- This hook sits on the inner end of a quarter-turn key lock in a generator's front wall. It holds the lid shut and stops the wall from being pulled forward.
- Datum: the lock's axis, at the shoulder where the hook seats.
- Lock: a 7 mm square with its corners rounded to 1 mm, 2.8 mm long, with an M5 thread in its end for a screw with a 9.5 mm head. It turns 90°, counter-clockwise to unlock as seen from the front.
- Lid: a 6 mm striker pin runs rearward, parallel to the lock's axis and 45 mm straight above it. The pin comes through a tab, 44 mm wide, whose rear face lies 0.5 mm in front of the hook's seat.
- The unlocked lid stands up to 4 mm high on its sponge seal, and turning the key must draw it down.
- Load: an 80 N pull upward on the pin.
- Outdoor housing, sheltered from direct rain. 20,000 a year.

One flat piece can do both jobs, so I blank it from 3 mm galvanised steel and tumble it. At 3 mm it is thicker than the 2.8 mm square is long, so the screw clamps the hook and not the square's end.

The nose closes over the pin with 0.1 mm of clearance. Its underside is a ramp: measured from the lock's axis it comes in from about 52 to 48 mm, which draws the lid down the last 4 mm as the key turns. The pin then lies straight above the axis, so pulling on the lid doesn't turn the lock.

The stem stands beside the pin, 10.9 mm wide, with its middle 8.5 mm off the pull. Bending gives 80 × 8.5 / (3 × 10.9² / 6) = 11 MPa and tension adds 2 MPa, which is little for this steel.

Closed, the hook lies 0.5 mm behind the lid's tab. If someone pulls the wall forward, the hook meets the tab and holds it.

CAD program (OpenSCAD, mm):

```openscad
// Lock hook. The lock's axis is the x axis, which points rearward; z is up.
// x = 0 is the wall's outer face, so the hook seats at x = 18.

$fn = 96;

LOCK_Z = 672;
LOCK_L = 18;
LOCK_SQUARE = 7;
LOCK_HOOK_T = 3;
STRIKER_Z = 717;

reach = STRIKER_Z - LOCK_Z;
shape = [
    [-10, -10, 8],
    [14, -10, 8],
    [14, reach + 12, 8],
    [-14, reach + 12, 2],
    [-14, reach + 6, 2],
    [-3, reach + 3.1, 6],
    [3.1, reach + 3.1, 3],
    [3.1, reach - 12, 3],
    [-10, 14, 5]
];  // the nose's ramp draws the lid down onto its seals

function xy(p) = [p[0], p[1]];
function unit(v) = v / norm(v);

// The arc of a radius in the corner at here, between its two neighbours.
function corner_arc(before, here, after, radius) =
    let (
        back = unit(before - here),
        on = unit(after - here),
        half = acos(back * on) / 2,
        centre = here + unit(back + on) * radius / sin(half),
        start = here + back * radius / tan(half) - centre,
        from = atan2(start[1], start[0]),
        sweep = sign(cross(on, back)) * (180 - 2 * half),
        steps = max(2, ceil($fn * abs(sweep) / 360))
    )
    [for (i = [0 : steps])
        centre + radius * [cos(from + sweep * i / steps), sin(from + sweep * i / steps)]];

// A polygon of [u, v, radius] corners.
module outline(corners) {
    n = len(corners);
    polygon([
        for (k = [0 : n - 1])
            each corner_arc(xy(corners[(k + n - 1) % n]), xy(corners[k]),
                            xy(corners[(k + 1) % n]), corners[k][2])
    ]);
}

module centred(length, width, radius) {
    offset(r = radius)
        square([length - 2 * radius, width - 2 * radius], center = true);
}

translate([LOCK_L, 0, 0])
    rotate([90, 0, 90])
        linear_extrude(height = LOCK_HOOK_T)
            difference() {
                outline(shape);
                centred(LOCK_SQUARE + 0.1, LOCK_SQUARE + 0.1, 1);
            }
```
